The control units of a mobile robot are to be wired on the bench and lowered into the frame as one group. Coordinates are in mm from a point on the robot's centreline, 127 ahead of the bay's rear wall, x forward, y left.

- The bay is 314 long, and open 685 wide from above.
- M5 nuts in the frame's floor at (±60, ±330) and (0, 0), with 10 mm spacers on them.
- Two servo amplifiers at (0, ±272), M4 holes 200 × 88 apart.
- Computer at (60, −115), holes 80 × 182; router at (60, 55), 60 × 112; braking resistor at (60, 170), 70 × 62.
- A 35 mm equipment rail along x = −65, with M4 screws at y = ±206.
- The units weigh 5.5 kg together and see bumps of 2 g.
- Amplifiers and resistor must shed heat into whatever carries them, and their cases need an earth.
- Unit screws must go in from above, with nothing to hold below.

Heat and earth settle the material and the finish: 5052 aluminium, left bare so that every case touches metal.

The plate is 236 × 680, which takes in all the unit holes and still passes the 685 opening. It is laser-cut flat, with no folds, so the group can be wired from all sides.

At 5 mm thick it holds seven turns of M4 thread. The 22 unit and rail holes are therefore tapped straight into it and need neither nuts nor inserts. An M4 × 10 through a 3 mm ear comes out 2 below, well inside the 10 mm gap.

Five clear holes of 5.5 take the floor screws. Four are near the ends, 660 apart. The fifth, in the middle, halves that span, so the plate doesn't drum under 5.5 kg on rough floors.

The model, in CadQuery:

```python
"""Electronics plate."""

import cadquery as cq

BAY_X = 260
PANEL = (236, 680, 5)
PANEL_SCREWS = [(x, y) for x in (-60, 60) for y in (-330, 330)] + [(0, 0)]
DIN_X = 195
DIN_SCREW_Y = (-206, 206)
EARED = {"Servo amplifier": ((220, 76, 41), [(BAY_X, 272), (BAY_X, -272)]), "Computer": ((100, 170, 55), [(320, -115)]),
         "Router": ((80, 100, 30), [(320, 55)]), "Brake resistor": ((90, 50, 25), [(320, 170)])}
EAR = 12
CLEAR = {3: 3.4, 4: 4.5, 5: 5.5, 6: 6.6, 8: 9, 12: 13.5}


def grid(dx, dy, at=(0, 0)):
    return [(at[0] + i * dx / 2, at[1] + j * dy / 2) for i, j in ((1, 1), (-1, 1), (-1, -1), (1, -1))]


def ear_holes(size):
    return grid(size[0] - 20, size[1] + EAR)


UNIT_SCREWS = [(x + dx, y + dy) for size, places in EARED.values() for x, y in places for dx, dy in ear_holes(size)]
PANEL_THREADS = [(x - BAY_X, y) for x, y in UNIT_SCREWS + [(DIN_X, y) for y in DIN_SCREW_Y]]

panel = (
    cq.Workplane("XY")
    .box(*PANEL, centered=(True, True, False))
    .edges("|Z")
    .fillet(8)
    .faces(">Z")
    .workplane(origin=(0, 0, 0))
    .pushPoints(PANEL_SCREWS)
    .hole(CLEAR[5])
    .pushPoints(PANEL_THREADS)
    .hole(4)
)

result = panel
```
